Eight identical springs, stacked at 0.19 mm pitch, lift the index finger of a rehabilitation glove at its knuckle: 0.045 N m together at rest, 0.1 N m when the finger has bent 90 degrees. Take the centre of the post's seat on the hand as datum, X forward and Z up. The lowest spring lies 2.58 mm below it and swivels on a 2.5 mm pin there. From (36.2, -7.5) it runs in a guide on the finger, sloping down 5 degrees for 38.5 mm to the middle joint. The guide is 9.4 mm wide, but only 6.8 mm between two printed shoulders 27 to 30 mm behind that joint. The spring slides back 21 mm in use; soon after that it must catch on the shoulders and share a 50 N tug, at no more than 40 MPa on the plastic. It should last 100,000 closures on sweaty skin; 400 a year.

Bending stress goes with thickness, and stiffness with its cube. One spring as stiff as these eight would be 0.30 mm thick and bear twice the stress, so each is 0.15 mm. Full-hard 301 stainless stands the sweat. The blank is laser-cut, which needs no tool, then polished at its edges, bent and stress-relieved. In a fist it bears up to 760 MPa. Even if it went slack each time, 380 / 540 + 380 / 1300 = 0.996 would keep it just inside the Goodman line; with edges left as cut it could crack early.

The strip is 7.5 mm wide. On the open hand it drops towards the guide in a bend of 15 degrees and comes back by 10, both at radii over 55 mm, so the curvature is spread over the free span. Bent to that shape, it would lift nothing at rest, instead of its share of the 0.045 N m. So the model has the free spring: the first bend is set 28 degrees further up and the second 20, each over the same 15 mm, and the spring rises by 13 degrees and then by another 30, at radii of 67 and 29 mm. A 2.8 mm hole turns on the pin.

The front narrows to a 6 mm shank, which passes the shoulders, and ends in a head 8.6 mm wide and 3 mm long. The head meets the shoulders after 27 - 3 = 24 mm. It overlaps each by 0.9 mm, of which its rounded corners leave 0.7, so a 50 N tug bears on 8 x 2 x 0.7 x 0.15 = 1.7 mm², or 30 MPa. The rear end is split into two creased ears, about 12 mm across.

The model, in CadQuery:

```python
"""Index knuckle leaf in its free shape; on the open hand its front is held further down."""

import math
import cadquery as cq

CLEAR_D = 2.8
LEAF_W = 7.5
FILM = 0.04  # room between two leaves; bare steel would bind in the short guides, so each carries a clear PTFE film
KNUCKLE_COUNT, KNUCKLE_T = 8, 0.15  # thin leaves bear a long preload; fewer of them lift less
KNUCKLE_H = KNUCKLE_COUNT * (KNUCKLE_T + FILM) - FILM
SLIDE_PLAY = 0.3
FOLD = 4
TIP_R = 1.5
EAR = ((0, LEAF_W / 2), (-2.4, 6.2), (-4.8, 3.8), (-1.6, 0))  # half of the split end of a knuckle leaf
EAR_R, EAR_NOTCH_R = 0.6, 0.5
EAR_ROOT, EAR_FOLD = 0.8, 30  # the ears are creased this far from their root, by this angle
HEAD_L, HEAD_W, SHANK_W = 3, 8.6, 6  # every knuckle leaf ends in a T-head on a narrow shank
HEAD_R = 0.2
HEADED = ((45, LEAF_W / 2), (41, SHANK_W / 2), (HEAD_L, SHANK_W / 2), (HEAD_L, HEAD_W / 2), (0, HEAD_W / 2))  # from the tip, half width
BEND_SHARE = 0.95  # of its free span that the two bends of a knuckle leaf fill
POST_L = 8.6
TONGUE_H = 0.8
SLIDING_KNUCKLE = TONGUE_H + KNUCKLE_H + SLIDE_PLAY
GUIDE_Z = 14.5
GUIDE_W = 9.4
GUIDE_NOSE = 5
KNUCKLE_DROP = 21.5  # the wearer's knuckle below its post

# the index finger
REACH = 30
PHALANX = 43.5
POSE = 5
TAIL = 8
PRELOADS = (28, 20)


def moved(place, x=0, z=0):
    """A frame (x, z, slope) of the side view, moved along its own axes."""
    slope = math.radians(place[2])
    return (
        place[0] + x * math.cos(slope) - z * math.sin(slope),
        place[1] + x * math.sin(slope) + z * math.cos(slope),
        place[2],
    )


def bent(place, angle, radius, share=1):
    """The strip's frame after a share of a bend of that middle radius."""
    rise = math.copysign(radius, angle)
    x, z, slope = moved(place, z=rise)
    return moved((x, z, slope + angle * share), z=-rise)


def plane(place):
    """The plane of the strip at a frame."""
    x, z, slope = place
    c, s = math.cos(math.radians(slope)), math.sin(math.radians(slope))
    return cq.Plane(origin=(x, 0, z), xDir=(c, 0, s), normal=(-s, 0, c))


def mirrored(half):
    """The closed outline from one side of it: (x, half width)."""
    points = [(x, -w) for x, w in half if w] + list(half[::-1])
    return points + points[:1]


# The lowest leaf of the pack: from its ears through the knuckle post, down over the knuckle in two bends,
# and through the ring's guide to the PIP.
level = KNUCKLE_T / 2 - SLIDING_KNUCKLE
ring = moved((REACH, -KNUCKLE_DROP, -POSE), PHALANX)
second = moved(ring, z=GUIDE_Z + KNUCKLE_T / 2)
guide_floor = PHALANX - GUIDE_NOSE
quarter = math.dist((POST_L / 2, level), moved(second, -guide_floor)[:2]) / 4
crest = (POST_L / 2 + quarter, level)
foot = moved(second, -guide_floor - quarter)[:2]
fall = math.degrees(math.atan2(crest[1] - foot[1], foot[0] - crest[0]))

fold_r = (FOLD + 1) * KNUCKLE_T
fold_taken = fold_r * math.tan(math.radians(EAR_FOLD) / 2)
bend_taken = BEND_SHARE * quarter
runs = (
    EAR_ROOT - fold_taken,
    crest[0] - (EAR_ROOT - TAIL) - fold_taken - bend_taken,
    math.dist(crest, foot) - 2 * bend_taken,
)
front_run = guide_floor + quarter - bend_taken

# Before it is fitted, its two long bends stand so many degrees further up, over the same arcs.
bends = [(-EAR_FOLD, fold_r)]
for angle, preload in zip((-fall, fall - POSE), PRELOADS):
    turn = math.radians(abs(angle))
    arc = bend_taken / math.tan(turn / 2) * turn
    free = angle + preload
    bends.append((free, arc / math.radians(abs(free))))

# start, middle and end of each bend
start = moved((EAR_ROOT - TAIL, level, EAR_FOLD), -EAR_ROOT)
course, place = [], start
for run, (angle, radius) in zip(runs, bends):
    end = moved(place, run)
    place = bent(end, angle, radius)
    course.append((end, bent(end, angle, radius, 0.5), place))
tip = moved(place, front_run)


def under(place):
    return moved(place, z=-KNUCKLE_T / 2)[:2]


def over(place):
    return moved(place, z=KNUCKLE_T / 2)[:2]


profile = cq.Workplane("XZ").moveTo(*under(start))
for first, middle, last in course:
    profile = profile.lineTo(*under(first)).threePointArc(under(middle), under(last))
profile = profile.lineTo(*under(tip)).lineTo(*over(tip))
for first, middle, last in reversed(course):
    profile = profile.lineTo(*over(last)).threePointArc(over(middle), over(first))
leaf = profile.lineTo(*over(start)).close().extrude(GUIDE_W / 2, both=True)


def from_tip(back):
    """Where a point so far back along the leaf lies in the frame of its tip."""
    if back <= front_run:
        return -back
    radius = bends[-1][1]
    return -front_run - radius * math.sin((back - front_run) / radius)


# the T-head and its shank, cut square to the leaf's front
side = [(-150, LEAF_W / 2)] + [(from_tip(back), half) for back, half in HEADED]
head = (
    cq.Sketch()
    .polygon(mirrored(side))
    .vertices(">>X[-2]")
    .fillet(HEAD_R)
    .reset()
    .vertices(">X")
    .fillet(TIP_R)
    .reset()
)
leaf = leaf.intersect(cq.Workplane(plane(tip)).placeSketch(head).extrude(50, both=True))

ears = (
    cq.Sketch()
    .polygon(mirrored(EAR))
    .vertices("<X or >Y or <Y")
    .fillet(EAR_R)
    .reset()
    .vertices(">>X[-2]")
    .fillet(EAR_NOTCH_R)
    .reset()
)
leaf = leaf.union(cq.Workplane(plane(start)).placeSketch(ears).extrude(KNUCKLE_T / 2, both=True))

# the eye on the knuckle post's axis
leaf = leaf.cut(cq.Workplane("XY").circle(CLEAR_D / 2).extrude(5, both=True))

result = leaf
```
